The long member of the drawbar between a tow tractor and its first cart. One per train, 40 a year. Datum: hitch pin's axis, y rearward, heights from the pin's mid-level.
- Front: it lies on a steel eye plate, 56 mm wide at its rear, whose top is at height 10 and which reaches back to y 160.
- The tractor's upper jaw, rounded to 35 mm about the pin, stands up to height 30. The drawbar swings 70° each way past it.
- Rear: a steel flange with its face at y 553, 110 mm wide, heights 5 to 115.
- Forces at the pin: 800 N pull, 200 N up or down, 200 N sideways.
- Used indoors; it gets knocked when carts are coupled by hand.

Bending comes from above and from the side in nearly equal measure, so a square box tube is the natural section. At the flange the upright moment is 200 × 0.553 + 800 × 0.03 = 135 N m, and the sideways one 111 N m.

A 40 × 40 × 4 mm tube has 5,500 mm³ each way, which makes about 46 MPa with the pull included. S235 has ample reserve, and the 4 mm wall stands up to knocks.

It is sawn square to 505 mm and runs from y 48 to the flange. With its 3 mm cap the front end thus stays 10 mm clear of the jaw at every angle, yet 112 mm of it lies on the eye plate. The plate is 16 mm wider than the tube, which leaves a ledge of 8 mm on each side for the long welds.

CAD program (CadQuery, mm):

```python
"""Lead tube.

Its z runs rearward along the tube's middle line, which lies at the brief's height 30; z = 0 is the front end, at the brief's y 48. Its y points up.
"""

import cadquery as cq

LEAD_BAR = 575
PAD = (140, 110, 12)
DRAWBAR_FLANGE = (110, 110, 10)
LEAD_TUBE = (40, 40, 4)
TUBE_START = 48
LEAD_LONG = LEAD_BAR - TUBE_START - PAD[2] - DRAWBAR_FLANGE[2]
section = LEAD_TUBE
length = LEAD_LONG

w, h, wall = section
bore = (
    cq.Workplane("XY")
    .rect(w - 2 * wall, h - 2 * wall)
    .extrude(length)
    .edges("|Z")
    .fillet(wall)
)
tube = (
    cq.Workplane("XY")
    .rect(w, h)
    .extrude(length)
    .edges("|Z")
    .fillet(2 * wall)
    .cut(bore)
)

result = tube
```
